The electronics of a robot's wrist joint need a removable cover. Datum: the housing's axis, with z = 0 on the ends of three posts; angles from the neck's side.

- The posts stand at radius 31.4, at 60, 180 and 300°, with M3 threads 8 mm deep.
- The housing is 87 mm across, with a bead round its rim that stands out 1 mm. The rim is slanted by 15°: on the 87 mm circle it lies at z = −8.5 on the neck's side and −31.8 opposite.
- A foam gasket covers the rim from radius 41.1 to 44.3 and must be pressed to 1.4 mm, measured along the axis.
- A circuit board, 68 mm across, has its top face at z = −13.4.
- Screw heads must not stand out, since people work beside the arm.
- Knocks, dust and splashes. Fitters take it off for repairs.
- 1000 a year.

A thin shell with a slanted edge and sunk screw seats would be slow to machine, and a thousand a year carry a simple mould. PC-ABS stands knocks well.

The wall is 2.2 mm, and 1.6 mm at the sides of the screw wells. The skirt has 1.5° of draft. The skirt is cut parallel to the housing's rim, so the cap is about 13 mm high on the neck's side and 36 mm opposite.

Three wells, 3.3 mm deep, sink the M3 heads. Their floors are as thick as the wall and rest on the posts, so tightening the screws sets the gasket's 1.4 mm and can't crush it further. The wells open toward the skirt.

The wall alone covers only part of the gasket's width. A bead round the edge, 2.6 mm high and standing out 1.7 mm, carries the pressure outward and stiffens the skirt. The top edge is rounded to 3 mm.

The part in build123d (millimetres):

```python
"""First wrist cap. Here z = 0 is the joint's output face, and the ends of the posts lie at z = 143.5; x points to the neck's side."""

import math
from functools import cache
from build123d import *

class Sizes:
    def __init__(self, **sizes):
        vars(self).update(sizes)


WRIST_OFFSET = 129
HAND_OFFSET = 102.5
PITCH = {2: 0.4, 2.5: 0.45, 3: 0.5, 4: 0.7, 5: 0.8, 6: 1, 8: 1.25, 10: 1.5}
CLEAR = {2: 2.4, 2.5: 2.9, 3: 3.4, 4: 4.5, 5: 5.5, 6: 6.6, 8: 9, 10: 11}
DRAFT = 2
CORD = 1.5


def coupling(**given):
    c = Sizes(**given)
    c.step = 360 / c.count
    c.phase = 0.3 * c.step
    c.spigot = c.disc + c.gap
    c.cover = c.spigot + RING_LAP + BAND_WIDTH
    c.thread = c.length - c.disc + 2 * PITCH[c.m]
    c.hub = c.pcd - c.key - 1.5
    return c


RING_LAP = 1.5
BAND_WIDTH = 4
FORE = coupling(name="Forearm", d=82, pilot=78, disc=5, gap=4.5, pcd=66, m=4, length=12, count=10, key=8.5, twist=13, lock=2.5)
SMALL = coupling(name="Wrist", d=76, pilot=72, disc=5, gap=4, pcd=62, m=3, length=10, count=10, key=7, twist=11, lock=2.5)


def module(heavy=False, **given):
    j = Sizes(heavy=heavy, **given)
    j.gear = j.out.spigot
    j.web = j.gear + j.gear_length
    j.gear_thread = 2 * (j.gear_m + PITCH[j.gear_m])
    j.pocket = j.web + 3 * j.gear_m + 2
    j.front = j.web + j.seal[1] + LIP
    j.floor = j.front + j.bearing[2]
    j.trough = j.floor - j.turns * heavy  # the large motors' front end turns lie round the bearing's boss
    j.boss = j.bearing[1] / 2 + j.wall
    j.stack = j.trough + 1 + j.turns
    j.stack_top = j.stack + j.stack_length
    j.star = j.stack_top + j.turns + 1
    j.brake_ring = j.star + BRAKE.star + BRAKE.lining
    j.brake_clip = j.brake_ring + BRAKE.ring + j.spring.fitted
    j.rear = j.star + j.brake_room
    j.seat = j.rear + LIP
    j.deck = j.seat + j.bearing[2]
    j.board = j.deck + j.post
    j.top = j.deck + j.standoff + CAP_WALL + CAP_WELL
    j.rim = j.centre + j.neck.d / 2 + j.blend + BEAD_HEIGHT + 1
    j.sleeve = j.stator / 2 + j.wall + 1
    j.carrier = j.standoff_r + j.wall + 1
    j.post_r = j.stator / 2 - j.small_m - 1
    j.tip = j.stator / 2 - 3
    j.pin_r = j.tip - j.solenoid.pin / 2 - 1
    j.flats = j.rotor_seat - 2 * BRAKE.flat
    j.track = j.bearing[0] / 2 + 5.5
    j.ring_bore = 2 * (j.track - ENCODER.wall)
    j.wire_way = j.notch / 2 + 1
    j.tie_post = (j.standoff_r - 1, -j.wire_way - 3)
    j.tube_pcd = j.tube_flange - 7
    j.o_ring = round((j.flex + j.gear_pcd - CLEAR[j.gear_m]) / 2 - CORD)
    return j


LIP = 1.5
BRAKE = Sizes(star=2.8, lining=1, ring=2, flat=1, play=0.2, teeth=6, stroke=3)
RIM_SLANT, BEAD, BEAD_HEIGHT, CAP_WALL, CAP_WELL, CAP_DRAFT, CAP_BEAD = 15, 1, 3, 2.2, 3.3, 1.5, 2.6
CAP_GAP = 1.4
STANDOFF_ANGLE = 60
ENCODER = Sizes(ring=3, wall=2, motor=4, output=8.5, top=15.5, shaft_end=3.8, m=2, screw=4, screw_z=(2.3, 13.6), angles=(135, 225))  # heights over the carrier plate
SMALL_SOLENOID = Sizes(name="Small", d=10, height=10, m=6, nose=6.5, pin=3, grams=6)
WRIST_DRIVE = dict(
    name="Wrist", out=SMALL, wall=2.6, sweep=15, rib=2.6,
    size=17, gear_d=66, gear_length=26, gear_pcd=58, gear_m=3, gear_screw=25, gear_count=10, hub=50, hub_pilot=28, hub_pcd=39, hub_m=4, hub_screw=12, hub_count=6, race=11, flex=43, teeth=7,
    stator=50, bore=30, stack_length=13, turns=3.5, bearing=(15, 24, 5), bearing_name="6802", seal=(23, 3), rotor_seat=18, shaft_bore=11.5, tube=(10, 0.8), tube_flange=25,
    collar=13, brake_room=10.5, spring=Sizes(thick=0.35, free=1, fitted=0.5, newtons=90), tube_bearing=(12, 18, 4), tube_bearing_name="6701", bundle=4,
    small_m=2.5, solenoid=SMALL_SOLENOID, standoff_r=31.4, board_r=34, board_flat=27, board_hole=11, notch=10, lead_r=28,
    ratio=100, rated=30, peak=70, watts=130, amps=2.7, grams=(300, 150, 45, 125, 48))
WRIST = module(shell="Wrist", neck=SMALL, barrel=80, centre=60, reach=HAND_OFFSET - 60, blend=3.5, standoff=32, post=18, **WRIST_DRIVE)
FIRST_WRIST = module(shell="First wrist", neck=FORE, barrel=87, centre=WRIST_OFFSET - WRIST.reach, reach=46.5, blend=3.5, standoff=60, post=45, **WRIST_DRIVE)


def polar(r, angle, z=0):
    return (r * math.cos(math.radians(angle)), r * math.sin(math.radians(angle)), z)


def circle_of(pcd, count, start=0, z=0):
    return [polar(pcd / 2, start + 360 * k / count, z) for k in range(count)]


def lean(depth, angle=DRAFT):
    return depth * math.tan(math.radians(angle))


def rim_plane(j, up=0):
    """The slanted joint between housing and cap, highest on the neck's side."""
    return Plane(Pos(j.barrel / 2, 0, j.rim + up) * Rot(0, -RIM_SLANT, 0))


def cap_cone(j, inset, top, edge):
    low = j.rim - lean(j.barrel, RIM_SLANT) - 3
    with BuildPart() as cone:
        with BuildSketch(Plane.XY.offset(low)):
            Circle(j.barrel / 2 - inset)
        extrude(amount=top - low, taper=CAP_DRAFT)
        fillet(cone.edges().sort_by(Axis.Z)[-1], edge)
    return cone.part


def cap_wells(j, d, z, taper):
    """Three screw wells that open toward the skirt."""
    with BuildPart() as wells:
        with BuildSketch(Plane.XY.offset(z)):
            with PolarLocations(j.standoff_r + 10, 3, STANDOFF_ANGLE):
                SlotCenterToCenter(20, d)
        extrude(amount=10, taper=-taper)
    return wells.part


@cache
def cap_skin(j):
    with BuildPart() as skin:
        add(cap_cone(j, -BEAD - 0.4, j.top, 1))
        split(bisect_by=rim_plane(j, CAP_GAP + CAP_BEAD), keep=Keep.BOTTOM)
        fillet(skin.edges().filter_by(GeomType.ELLIPSE), 1.2)
        add(cap_cone(j, 0.3, j.top, 3))
        split(bisect_by=rim_plane(j, CAP_GAP))
        add(cap_wells(j, 6.5, j.top - CAP_WELL, 3), mode=Mode.SUBTRACT)
    return skin.part


@cache
def cap_room(j):
    with BuildPart() as room:
        add(cap_cone(j, 0.3 + CAP_WALL, j.top - CAP_WALL, 1))
        add(cap_wells(j, 9.5, j.top - CAP_WELL - CAP_WALL, 3), mode=Mode.SUBTRACT)
    return room.part


j = FIRST_WRIST

with BuildPart() as part:
    add(cap_skin(j))
    add(cap_room(j), mode=Mode.SUBTRACT)
    with Locations(*circle_of(2 * j.standoff_r, 3, STANDOFF_ANGLE, j.top)):
        Hole(CLEAR[3] / 2, 8)

result = part.part
```
